A white box hides two electric grippers at the end of a kitchen robot's arm.

Datum: tool axis on the back plate's front face; x across, y up, z forward.
- Plate: x ±60, y −82 to 184, corners 14 mm. A 10 mm high step, 3.2 mm in from the edge, enters the box at its top and bottom only. M4 threads at x ±35, z 5, in the step's top and bottom.
- Fingers: two bars, 36 mm high at y 0, moving out to x ±45.5.
- Pins: 7 mm, at x 0, y 126 ± 35, each moving 8 mm inward.
- Sensor: M8 at (34, 129), with M4 screws 12 mm above and below.
- Hose elbow: 42 mm neck through the −x side, at y 126, z 38, widening by 4° a side down to the plate, in place before the box goes on.
- Parts inside reach z 88; the pins' gripping ends start at z 112 and must stay outside.
- Splashes, wiping; 400 a year.

The plate fixes the rim, so the choices left are depth, wall and openings. I take ABS with 3 mm walls, 94 mm deep, which leaves 3 mm over the tallest part inside. Corners are rounded at 14 mm and the front edge at 10 mm, for wiping.

The front has a 94 × 40 mm slot for the finger bars, with 1.5 mm to spare at full opening. Two slots of 10 × 19 mm give the pins 2 mm at each end of their way. These openings let water in, so the box is a cover and not a seal.

The hose elbow is already in place when the box slides on, so its opening is a notch that runs out to the rim. The notch widens by 4° a side, which lets the mould's core shut off in it. With 1° of draft on the walls a two-part mould is enough. The four screw holes near the rim lie across its opening, so they are drilled afterwards.

A plain 3 mm wall would be 0.1 mm too tight on the plate's step. The step would have 0.2 mm of play at the rim, but the draft takes 0.17 mm of it by the step's top, and a scatter of 0.1% in shrinkage moves each end of the 266 mm length by 0.13 mm. So the inside of the rim is relieved by 0.3 mm over its first 11 mm, which leaves 2.7 mm of wall there, and 0.2 mm of play at the tightest. The four screws draw the end walls in by the 0.4 mm that they stand off the step there, and ABS this thin gives that much.

The part in CadQuery (millimetres):

```python
"""Gripper box."""

import math
import cadquery as cq

DRAFT = 1.5
CLEAR = {3: 3.4, 4: 4.5, 5: 5.5, 6: 6.6, 8: 9, 10: 11, 12: 13.5, 16: 18.5}
BOX_LOW, BOX_HIGH, BOX_WIDTH, BOX_DEPTH, BOX_WALL, BACK_PLATE = -82, 184, 120, 104, 3, 12
CUP_Z, BOX_DRAFT = 126, 1
BOX_REAR_Z = -2
BOX_SEAT, PLATE_LUGS = BOX_REAR_Z + BACK_PLATE, 10
BOX_SHELL = BOX_DEPTH - BOX_SEAT
RIM_RELIEF, RIM_HEIGHT = 0.3, PLATE_LUGS + 1  # room for the plate's step, against draft and shrinkage
BOX_HOLE_PITCH = 70
CUP_PIN_PITCH = 70
CUP_STROKE = 8
SENSOR_AT = (34, 129)
HOLDER_PITCH = 24
FITTING_AT = cq.Vector(-55, CUP_Z, 48)
FITTING_NECK = 42


def oblong(z, u0, u1, v0, v1, r, length, draft=DRAFT):
    """A rounded rectangle drawn upward from z, with draft."""
    sketch = cq.Sketch().rect(u1 - u0, v1 - v0).vertices().fillet(r)
    return (
        cq.Workplane("XY", origin=((u0 + u1) / 2, (v0 + v1) / 2, z))
        .placeSketch(sketch)
        .extrude(length, taper=draft)
    )


def box_block(inset, length):
    return oblong(
        0,
        inset - BOX_WIDTH / 2, BOX_WIDTH / 2 - inset,
        BOX_LOW + inset, BOX_HIGH - inset,
        14 - inset, length, BOX_DRAFT,
    )


def box_skin(inset=0):
    return box_block(inset, BOX_SHELL - inset).faces(">Z").edges().fillet(10 - inset)


def box_notch(grow=0.5):
    """The hose fitting's neck, which widens toward the box's rim; that is the sketch's own -y, and the box's -z."""
    r, depth = FITTING_NECK / 2 + grow, FITTING_AT.z - BOX_SEAT
    u, v = r * math.cos(math.radians(4)), r * math.sin(math.radians(4))
    wide = u + (depth + v) * math.tan(math.radians(4))
    plane = cq.Plane(FITTING_AT - cq.Vector(0, 0, BOX_SEAT), (0, -1, 0), (-1, 0, 0))
    return (
        cq.Workplane(plane)
        .moveTo(-u, v)
        .lineTo(-wide, -depth)
        .lineTo(wide, -depth)
        .lineTo(u, v)
        .threePointArc((0, r), (-u, v))
        .close()
        .extrude(20)
    )


def box_moulding():
    part = box_skin().cut(box_skin(BOX_WALL))
    part = part.cut(box_block(BOX_WALL - RIM_RELIEF, RIM_HEIGHT))

    floor = BOX_SHELL - BOX_WALL - 1
    part = part.cut(oblong(floor, -47, 47, -20, 20, 3, BOX_WALL + 1))
    for y in (CUP_Z + s * (CUP_PIN_PITCH - CUP_STROKE) / 2 for s in (-1, 1)):
        part = part.cut(oblong(floor, -5, 5, y - 9.5, y + 9.5, 4.5, BOX_WALL + 1))

    sensor = cq.Workplane("XY", origin=(*SENSOR_AT, BOX_SHELL - BOX_WALL))
    part = part.cut(sensor.circle(CLEAR[8] / 2).extrude(BOX_WALL))
    part = part.cut(
        sensor.pushPoints([(0, -HOLDER_PITCH / 2), (0, HOLDER_PITCH / 2)])
        .circle(CLEAR[4] / 2)
        .extrude(BOX_WALL)
    )
    return part.cut(box_notch())


def make_gripper_box():
    part = box_moulding()
    depth = BOX_WALL + 1
    for y in (BOX_HIGH, BOX_LOW + depth):
        part = part.cut(
            cq.Workplane("XZ", origin=(0, y, PLATE_LUGS / 2))
            .pushPoints([(-BOX_HOLE_PITCH / 2, 0), (BOX_HOLE_PITCH / 2, 0)])
            .circle(CLEAR[4] / 2)
            .extrude(depth)
        )
    return part


result = make_gripper_box()
```
